This is the long body of a belt-driven axis in wood dust; 100 are needed a year. From the centre of its section, the belt's two runs (15 wide, 3.8 thick) pass 14.3 mm behind and 14.3 mm in front. A 12 mm rail, 1,875 long and 8 high, with 3.5 mm holes every 25 mm, carries blocks 27 wide and 13 high whose tops must lie 8.5 mm behind the centre. On them rides a slider 29 wide and 3 thick, with posts 25 wide that reach out to the rear. End blocks, 1,885 mm apart, are held by M4 screws at 16 mm above and below, both 11.5 mm in front and 16 mm behind. A beam holds the front by M4 screws 14 mm above the centre, and sensors and hangers are placed along top and bottom. The head's 49 N acts up to 348 mm past the last beam screw and about 60 mm behind the centre; its nozzle lies 182 mm behind.

One constant section can guide the rail, hide the belt and take every fixing, so this is a 40 x 40 extrusion in 6063-T6, sawn to 1,885.

- **Room for the slider:** the rail's seat is 4.5 mm in front of the centre. The mouth is 26 high for the 25 mm posts, and opens to 34 inside for the 29 mm slider.
- **Return run:** it has its own closed channel, 7.5 x 17, away from dust.
- **Rail threads:** 38 M3, every 50 mm, through the 5.5 mm wall between seat and channel. They are drilled in one full-length jig, because an M3 screw has only 0.25 mm of room around it in a 3.5 mm hole.
- **Ends:** four M4 threads in each, 12 deep, in ports that run the whole length.
- **Slots:** two in front, one above and one below take M4 nuts at any place.

With I about 1.2 x 10⁵ mm⁴, 49 N at 348 mm bends it 0.08 mm. Twist counts for more: with J about 1.5 x 10⁴ mm⁴, the same 49 N at 60 mm behind turns the open section by 0.0026 rad there, which lowers the nozzle by about another 0.5 mm.

The model, in CadQuery:

```python
"""Module profile."""

import cadquery as cq

SIDES = (-1, 1)
TAP_DRILL = {3: 2.5, 4: 3.3, 5: 4.2, 6: 5, 8: 6.8, 12: 10.2}
BEAM_SLOTS = (-20, 20)
BEAM_Z = 774
MODULE, MODULE_Z = 40, 780
IDLER_X, DRIVE_X = -1040, 895
END_BLOCK = (50, 44, 42)
MODULE_L = DRIVE_X - IDLER_X - END_BLOCK[0]
NUT_SLOT = (5.2, 1.5, 8.4, 4.6)  # slot 5: opening, lip, width, depth
FRONT_SLOT = BEAM_Z + BEAM_SLOTS[1] - MODULE_Z
RAIL_SEAT, BELT_CHANNEL = -4.5, (-17.5, -10, 17)
MODULE_ROOM = [(20, 13), (12.3, 13), (12.3, 17), (6.5, 17), (6.5, 14), (RAIL_SEAT, 14)]  # upper half
PORTS, PORT_THREAD = [(y, s * 16) for y in (-11.5, 16) for s in SIDES], 12
MINI_PITCH = 25
MINI_HOLES = 75
MINI_RAIL_HOLES = [(k - MINI_HOLES // 2) * MINI_PITCH for k in range(MINI_HOLES)]


def section_plane(x):
    return cq.Workplane("YZ", origin=(x, 0, 0))


def prism(half_outline):
    """A full-length bar from the upper half of a symmetric outline."""
    points = half_outline + [(y, -z) for y, z in half_outline[::-1]]
    return section_plane(-MODULE_L / 2).polyline(points).close().extrude(MODULE_L)


half, (mouth, lip, wide, deep) = MODULE / 2, NUT_SLOT
groove = prism([(-1, mouth / 2), (lip, mouth / 2), (lip, wide / 2), (deep, wide / 2)])

belt_channel = (
    cq.Workplane("XY")
    .box(MODULE_L, BELT_CHANNEL[1] - BELT_CHANNEL[0], BELT_CHANNEL[2])
    .edges("|X")
    .fillet(1)
    .translate((0, (BELT_CHANNEL[0] + BELT_CHANNEL[1]) / 2, 0))
)

profile = (
    cq.Workplane("XY")
    .box(MODULE_L, MODULE, MODULE)
    .edges("|X")
    .fillet(1)
    .cut(prism(MODULE_ROOM))
    .cut(belt_channel)
)

for y, z, angle in [(-half, FRONT_SLOT, 0), (-half, -FRONT_SLOT, 0), (0, -half, 90), (0, half, -90)]:
    profile = profile.cut(groove.rotate((0, 0, 0), (1, 0, 0), angle).translate((0, y, z)))

profile = profile.cut(
    section_plane(-MODULE_L / 2).pushPoints(PORTS).circle(TAP_DRILL[4] / 2).extrude(MODULE_L)
)

profile = profile.cut(
    cq.Workplane("XZ", origin=(0, RAIL_SEAT, 0))
    .pushPoints([(x, 0) for x in MINI_RAIL_HOLES[::2]])
    .circle(3 / 2)
    .extrude(RAIL_SEAT - BELT_CHANNEL[1])
)

for s in SIDES:
    profile = profile.cut(
        section_plane(s * MODULE_L / 2).pushPoints(PORTS).circle(4 / 2).extrude(-s * PORT_THREAD)
    )

result = profile
```
